Each of a crawler's four track wheels needs a hub between its shaft and its aluminium drum, 160 a year. Distances run along the axis from the drum's inner face. The drum is bored 40 mm and is 36 mm deep. The 25 mm shaft, of 316 stainless, has a shoulder 5 mm inboard, ends 35.5 mm outboard, and carries an 8 x 7 x 36 mm round-ended key centred 15 mm outboard; an end bolt and disc clamp the wheel. Inboard, two plastic rims, each 30 mm wide with a 96 mm bore, need centring; steel sleeves round their bolts dowel both to the drum. Also inboard, a 68 mm bearing housing ends 6 mm from the drum. Peak torque is 170 Nm in both directions, in water and grit.

170 Nm on a 12.5 mm radius puts 13.6 kN on the key. Over its 28 mm straight length and 3 mm of height in the hub that is 162 MPa, below the 205 MPa or so at which 316 yields. The same steel as the shaft also keeps aluminium out of a wet keyed fit that must come apart.

The hub is turned, and its keyway broached through. A 5 mm flange fills the space to the shaft's shoulder and stays 1 mm clear of the housing. Its 95.8 mm outside guides the nearer rim on, to within 0.1 mm of centre; it doesn't reach the farther one, and the bolts' sleeves, which fit closer, centre both. Six M6 screws on a 41 mm radius carry about 690 N each into the drum; that radius lies midway between housing and rim bore, so the heads clear both. The boss ends flush with the drum, 0.5 mm beyond the shaft, so the end disc clamps it.

The model, in CadQuery:

```python
"""Drum hub. It takes the key's load, and keeps the aluminium drum off the wet shaft; its flange is the pilot for the nearer rim."""

import cadquery as cq

CLEAR = {3: 3.4, 4: 4.5, 5: 5.5, 6: 6.6, 8: 9, 10: 11}
RIM_BORE = 96
RIM_BOLTS = 6
DRUM_W = 36
DRUM_BOSS, DRUM_FLANGE_T, DRUM_SCREW_R = 40, 5, 41  # the keyed steel hub in the drum
SHAFT_D = 25
WHEEL_KEY = (8, 7, 36)


def keyway(d, key, z0, z1):
    """The groove for that key through a hub, on its +x side."""
    return (
        cq.Workplane("XY", origin=(0, 0, z0))
        .box(d / 2 + key[1] / 2 - 0.2, key[0], z1 - z0, centered=(False, True, False))
    )


hub = (
    cq.Workplane("XY")
    .circle((RIM_BORE - 0.2) / 2)
    .extrude(-DRUM_FLANGE_T)
    .faces("<Z").edges().chamfer(1)
    .copyWorkplane(cq.Workplane("XY"))
    .circle((DRUM_BOSS - 0.04) / 2)
    .extrude(DRUM_W)
    .faces(">Z").edges().chamfer(0.8)
    .faces(">Z").workplane()
    .hole(SHAFT_D)
    .edges(cq.selectors.RadiusNthSelector(0)).chamfer(0.5)
    .cut(keyway(SHAFT_D, WHEEL_KEY, -DRUM_FLANGE_T, DRUM_W))
    .copyWorkplane(cq.Workplane("XY"))
    .polarArray(DRUM_SCREW_R, 0, 360, RIM_BOLTS)
    .hole(CLEAR[6])
)

result = hub
```
